A hand lever locks the folding arm of a drone by pulling a link tight. Datum: x = 0 at the joint face, outward positive; z = 0 on the arm tube's axis. The lever turns between cheeks 12.6 mm apart, on two 5 mm pins at x = -16, z = 39.5, which enter from the sides and end 3 mm from the middle. The link is an M4 screw that runs outward, level at z = 40.7, from an 8 mm trunnion at x = -25. It pulls 800 N. Under the handle its head, 7 mm across and 4 mm high, bears at x = 41 on the outer end of a keeper 12 mm wide; the keeper's top is at z = 42.7 and the head's at z = 44.2, and the shut lever must clear both. Below lies the sleeve's flat, at z = 26. A spring catch 10 mm wide is fixed on top with two M3 screws at x = 32 and 41, its underside at z = 48.5. The lever must stay shut under load and open by hand in the wet. Make 900 a year.

Shut, the link's line passes 1.2 mm above the pivot, so its 800 N press the lever closed with about 1 N m. A foot on the underside, at z = 26.05, lands on the sleeve and stops it there.

The handle's underside, at z = 44.5, is drawn 1.8 mm above the keeper but only 0.3 mm above the link's head. The foot still has 0.05 mm to go, 14 mm out from the pivot, and the head reaches 61 mm out, so the handle sinks 0.05 × 61 / 14 = 0.22 mm there and 0.08 mm is left. A sleeve flat 0.02 mm low uses that up, and the handle then lands on the head before the foot is down. The underside must go up to z = 45, which leaves 0.58 mm over the head and a handle 3.5 mm thick.

The link runs straight through the pivot's place. A 4.6 mm slot lets it pass, and this is why the pivot is two short pins. Each bears over 3 mm: 400 N / (5 × 3 mm) = 27 MPa, which is light for 7075. The lever is 12 mm wide, with 0.3 mm of play at each cheek.

The handle ends 71 mm from the pivot, against 9 mm to the trunnion, a ratio of nearly eight for the hand. It is 4 mm thick and tapped M3 right through for the catch. The outline is milled from plate, and the part is tumbled and anodised so that no edge cuts a wet hand.

CAD program (FreeCAD, mm):

```python
"""Latch lever."""

import math

import FreeCAD as App
import Part
from FreeCAD import Vector

SLEEVE_FLAT = 26
LATCH_PIN = (-16, 39.5)
LATCH_PIN_D = 5
TRUNNION = (-25, 40.7)
TRUNNION_D = 8
LEVER_W, LEVER_EYE, LEVER_Z, LEVER_END, LEVER_SLOT, LEVER_SLOT_END = 12, 7, (44.5, 48.5), 55, 4.6, 22
CATCH_SCREWS = (32, 41)


def rod(d, start, way, length):
    """A cylinder from a point along a direction: a hole or a pin."""
    return Part.makeCylinder(d / 2, length, Vector(*start), Vector(*way))


def outline(points):
    """A face in the XZ plane from corners (u, v) or (u, v, radius)."""
    corners = [Vector(p[0], 0, p[1]) for p in points]
    runs = []  # per corner: where its rounding starts and ends, and the arc
    for i, p in enumerate(points):
        corner = corners[i]
        if len(p) == 2:
            runs.append((corner, corner, None))
            continue
        back = (corners[i - 1] - corner).normalize()
        ahead = (corners[(i + 1) % len(corners)] - corner).normalize()
        half = back.getAngle(ahead) / 2
        reach = p[2] / math.tan(half)
        start, end = corner + back * reach, corner + ahead * reach
        middle = corner + (back + ahead).normalize() * (p[2] / math.sin(half) - p[2])
        runs.append((start, end, Part.Arc(start, middle, end).toShape()))
    edges = []
    for i, (start, end, arc) in enumerate(runs):
        if arc:
            edges.append(arc)
        edges.append(Part.LineSegment(end, runs[(i + 1) % len(runs)][0]).toShape())
    return Part.Face(Part.Wire(edges))


def latch_side():
    """A foot stops the lever shut, and the eye round the trunnion stops it open."""
    (px, pz), (tx, tz), e, (under, top), foot = LATCH_PIN, TRUNNION, LEVER_EYE, LEVER_Z, SLEEVE_FLAT + 0.05
    return outline([(tx - e, top, e - 0.1), (tx - e, tz - e, e - 0.1), (px + 4, tz - e, 3.5), (px + 10, foot), (px + 14, foot), (px + 20, 37, 6), (28, under, 6), (LEVER_END, under), (LEVER_END, top, 2)])


def fork_slot():
    """The slot, open at the eye and round at its inner end."""
    x0, x1, r = TRUNNION[0] - LEVER_EYE - 5, LEVER_SLOT_END, LEVER_SLOT / 2
    a, b, c, d = Vector(x0, -r, 0), Vector(x1, -r, 0), Vector(x1, r, 0), Vector(x0, r, 0)
    wire = Part.Wire([
        Part.LineSegment(a, b).toShape(),
        Part.Arc(b, Vector(x1 + r, 0, 0), c).toShape(),
        Part.LineSegment(c, d).toShape(),
        Part.LineSegment(d, a).toShape(),
    ])
    return Part.Face(wire).extrude(Vector(0, 0, LEVER_Z[1] + 1))


side = latch_side()
side.translate(Vector(0, -LEVER_W / 2, 0))
lever = side.extrude(Vector(0, LEVER_W, 0))
for (x, z), d in ((LATCH_PIN, LATCH_PIN_D + 0.1), (TRUNNION, TRUNNION_D)):
    lever = lever.cut(rod(d, (x, -LEVER_W / 2 - 1, z), (0, 1, 0), LEVER_W + 2))
lever = lever.cut(fork_slot())
for x in CATCH_SCREWS:
    lever = lever.cut(rod(3, (x, 0, LEVER_Z[0] - 0.5), (0, 0, 1), 5))

result = lever
Part.show(result)
```
